The first gear of a toy's leg drive sits on a small brushed motor that runs at 8,500 rpm under load and gives 1.9 mN m, about 4 mN m when stalled. All distances are from the motor's face. The knurled steel shaft is 2 mm across and ends at 9.5 mm. The mating wheel is nylon, with 44 teeth of module 0.5, a pressure angle of 20° and a profile shift of -0.3; it lies from 6.5 to 9 mm, on an axis 13.5 mm away. Another wheel sweeps across the shaft's end from 10 mm on. It runs in grease in a closed case and should be quiet; 200,000 are needed a year.

The centre distance fixes the count: 2 x 13.5 / 0.5 = 54 teeth, less 44, leaves 10. So few teeth would be undercut at the root, so I shift the profile by +0.3. The wheel's -0.3 balances that and keeps the 13.5 mm.

Acetal runs well and quietly against nylon, and a moulded gear needs no cutting at this volume. Stalled, the tooth force is only about 4 / 2.5 = 1.6 N, so strength isn't the issue; grip on the shaft is. The bore is 1.96 mm, 0.04 mm tight, and the knurl bites into it. About 1 mm of wall remains between bore and tooth roots, so I don't make it tighter.

The pinion is 5 mm long, from 4.5 to 9.5 mm. That covers the wheel's full width and uses the shaft to its end for grip, while 0.5 mm stays free below the wheel that sweeps past.

The part in CadQuery (millimetres):

```python
"""Motor pinion. z = 0 lies 2 mm in front of the motor's face, and z points to the shaft's end."""

import math
import cadquery as cq

FINE = 0.5
SHIFT = 0.3
BACKLASH = 0.1
PINION_TEETH = 10
PINION_Z = (2.5, 7.5)
INTERFERENCE = 0.04
MOTOR_SHAFT = (2, 9.5)


def slope(degrees):
    return math.tan(math.radians(degrees))


def polar(r, degrees, centre=(0, 0)):
    return centre[0] + r * math.cos(math.radians(degrees)), centre[1] + r * math.sin(math.radians(degrees))


def teeth(module, count, shift):
    """The outline of an involute spur gear, with a tooth on +x."""
    pitch = module * count / 2
    base, root, tip = pitch * math.cos(math.radians(20)), pitch + module * (shift - 1.25), pitch + module * (shift + (0.9 if shift > 0 else 1))
    involute = lambda r: math.degrees(math.tan(a := math.acos(min(base / r, 1))) - a)
    half = lambda r: math.degrees(module * (math.pi / 2 + 2 * shift * slope(20) - BACKLASH) / (2 * pitch)) + involute(pitch) - involute(r)
    radii = [root + (tip - root) * k / 4 for k in range(5)]
    outline = cq.Workplane("XY").moveTo(*polar(root, -half(root)))
    for k in range(count):
        a = 360 * k / count
        up, down = [polar(r, a - half(r)) for r in radii], [polar(r, a + half(r)) for r in radii[::-1]]
        outline = (
            outline.spline(up[1:], includeCurrent=True)
            .lineTo(*down[0])
            .spline(down[1:], includeCurrent=True)
            .lineTo(*polar(root, a + 360 / count - half(root)))
        )
    return outline.close()


result = (
    teeth(FINE, PINION_TEETH, SHIFT)
    .extrude(PINION_Z[1] - PINION_Z[0])
    .translate((0, 0, PINION_Z[0]))
    .faces(">Z")
    .workplane(origin=(0, 0, 0))
    .hole(MOTOR_SHAFT[0] - INTERFERENCE)
)
```
